- Closes the cell compartment in the back of a child's toy robot. It must open only with a tool, and its fixing must stay with it.
- Datum: centre of the opening, on the outer face of the back; z up, depths inward.
- Opening: 55.1 wide, 44.1 high. Ledges along its two short sides lie 1.4 deep.
- Upper edge: two pockets at x = ±14.6, each 5.6 wide. They reach 1.1 beyond the edge, under a wall 1.4 thick.
- Lower edge: a recess about 7.4 wide runs down round an M2 threaded insert at z = −27.3. Its floor is 3.4 deep; the insert starts 5 deep. The recess ends at z = −31.0, and at z = −31.3 in its outer 1.5. A pocket in the floor, 4.4 across and 0.5 deep, is free.
- Three AA cells lie across, at z = −14.6, 0 and 14.6. The largest reach to 1.7 below the outer face.
- The toy is dropped from 0.9 m with 69 g of cells inside.
- 200,000 a year.

The door has to hold cells in a fall and keep its screw. I mould it in ABS, as a plate 1.4 thick that lies flush with the back.

Two tabs on the upper edge, 5 wide and 1.2 thick, reach 1.0 under the wall. They hold that edge, so one screw is enough. The parent hooks the tabs in and swings the door shut.

A lug on the lower edge carries an M2 x 6 pan-head screw. Its round post reaches the recess floor, 3.4 deep. The head sits in a 4.6 counterbore on 1.5 of plastic, and its top ends 0.3 below the surface. The thread enters the insert by 2.9. A nylon washer grips it behind the post, in the free pocket, and keeps it in the door.

Three ribs, 0.2 high, stand over the cells and leave 0.1 to the largest. The mould is gated at the tip of the lug, where the recess leaves 0.5 for the gate's stub.

The part in FreeCAD (millimetres):

```python
"""Battery door. The brief's datum lies at x = 0, y = 29.7, z = 83.9; y grows outward, so a depth is 29.7 - y."""

import math
import FreeCAD as App
import Part
from FreeCAD import Vector

WALL = 1.5
DRAFT = 1
PIN_DRAFT = 0.6
CLEAR_D = 2.4
COUNTERBORE_D = 4.6
TUBE_D = 7
CELL_PITCH = 14.6
BAY_X = 27.4
BAY_Z = 83.9
DOOR_Y = 28.3
PACK_Y = 29.7
CELLS_Z = [BAY_Z + k * CELL_PITCH for k in (-1, 0, 1)]
BAY = [(BAY_X, BAY_Z - 1.5 * CELL_PITCH), (BAY_X, BAY_Z + 1.5 * CELL_PITCH)]
DOOR_SCREW, DOOR_LUG_Y = (0, 56.6), 26.3
DOOR_TABS_X, DOOR_TAB_W, DOOR_TAB_H, DOOR_TAB_T = (-14.6, 14.6), 5, 1.2, 1.2


def lean(length, draft=DRAFT):
    return abs(length) * math.tan(math.radians(draft))


def oblong(x0, x1, z0, z1, radius=0):
    return [(x0, z0, radius), (x1, z0, radius), (x1, z1, radius), (x0, z1, radius)]


def around(centre, width, height, radius=0):
    return oblong(centre[0] - width / 2, centre[0] + width / 2, centre[1] - height / 2, centre[1] + height / 2, radius)


def inset(outline, by):
    """The oblong outline with every edge moved in by `by`."""
    (x0, z0, _), (x1, z1, _) = outline[0], outline[2]
    radii = [radius and max(radius - by, 0.2) for _, _, radius in outline]
    moved = oblong(x0 + by, x1 - by, z0 + by, z1 - by)
    return [(x, z, radius) for (x, z, _), radius in zip(moved, radii)]


def sketch(outline, y):
    """The wire along an oblong outline at that depth, with its corners rounded."""
    count, points = len(outline), [Vector(x, y, z) for x, z, _ in outline]
    corners = []
    for k, here in enumerate(points):
        radius = outline[k][2]
        a = (points[k - 1] - here).normalize()
        b = (points[(k + 1) % count] - here).normalize()
        middle = here + (a + b) * (radius * (1 - math.sqrt(0.5)))
        corners.append((here + a * radius, middle, here + b * radius))
    edges = []
    for k, (start, middle, end) in enumerate(corners):
        edges.append(Part.LineSegment(corners[k - 1][2], start).toShape())
        if outline[k][2]:
            edges.append(Part.Arc(start, middle, end).toShape())
    return Part.Wire(edges)


def prism(outline, y0, y1):
    """The outline at y0, drawn to y1 with draft."""
    return Part.makeLoft([sketch(outline, y0), sketch(inset(outline, lean(y1 - y0)), y1)], True, True)


def post(at, root_y, tip_y, d, draft=PIN_DRAFT):
    """A round post, d across at the tip and wider toward the root."""
    length = abs(tip_y - root_y)
    return Part.makeCone(d / 2 + lean(length, draft), d / 2, length,
                         Vector(at[0], root_y, at[1]), Vector(0, math.copysign(1, tip_y - root_y), 0))


def rod(at, y0, y1, d):
    return Part.makeCylinder(d / 2, y1 - y0, Vector(at[0], y0, at[1]), Vector(0, 1, 0))


def door_lug(y0, y1):
    x, z = DOOR_SCREW
    r, corner = TUBE_D / 2, TUBE_D / 2 - 0.2
    top_z = BAY[0][1] + 2
    return prism([(x - r, z - r, corner), (x + r, z - r, corner), (x + r, top_z, 0), (x - r, top_z, 0)], y0, y1)


top = BAY[1][1]
door = prism(oblong(-BAY_X, BAY_X, BAY[0][1], top, 0.5), DOOR_Y, PACK_Y)
door = door.fuse(door_lug(DOOR_Y, PACK_Y)).removeSplitter()
door = door.fuse(post(DOOR_SCREW, DOOR_Y, DOOR_LUG_Y, TUBE_D - 0.2)).removeSplitter()
for x in DOOR_TABS_X:
    tab = prism(oblong(x - DOOR_TAB_W / 2, x + DOOR_TAB_W / 2, top - 2, top + DOOR_TAB_H), DOOR_Y, DOOR_Y - DOOR_TAB_T)
    door = door.fuse(tab).removeSplitter()
door = door.cut(post(DOOR_SCREW, PACK_Y, DOOR_LUG_Y + WALL, COUNTERBORE_D))
door = door.cut(rod(DOOR_SCREW, DOOR_LUG_Y, PACK_Y, CLEAR_D))
for z in CELLS_Z:  # ribs keep the cells down
    door = door.fuse(prism(around((0, z), 2 * BAY_X - 14, 1), DOOR_Y, DOOR_Y - 0.2)).removeSplitter()

result = door
Part.show(result)
```
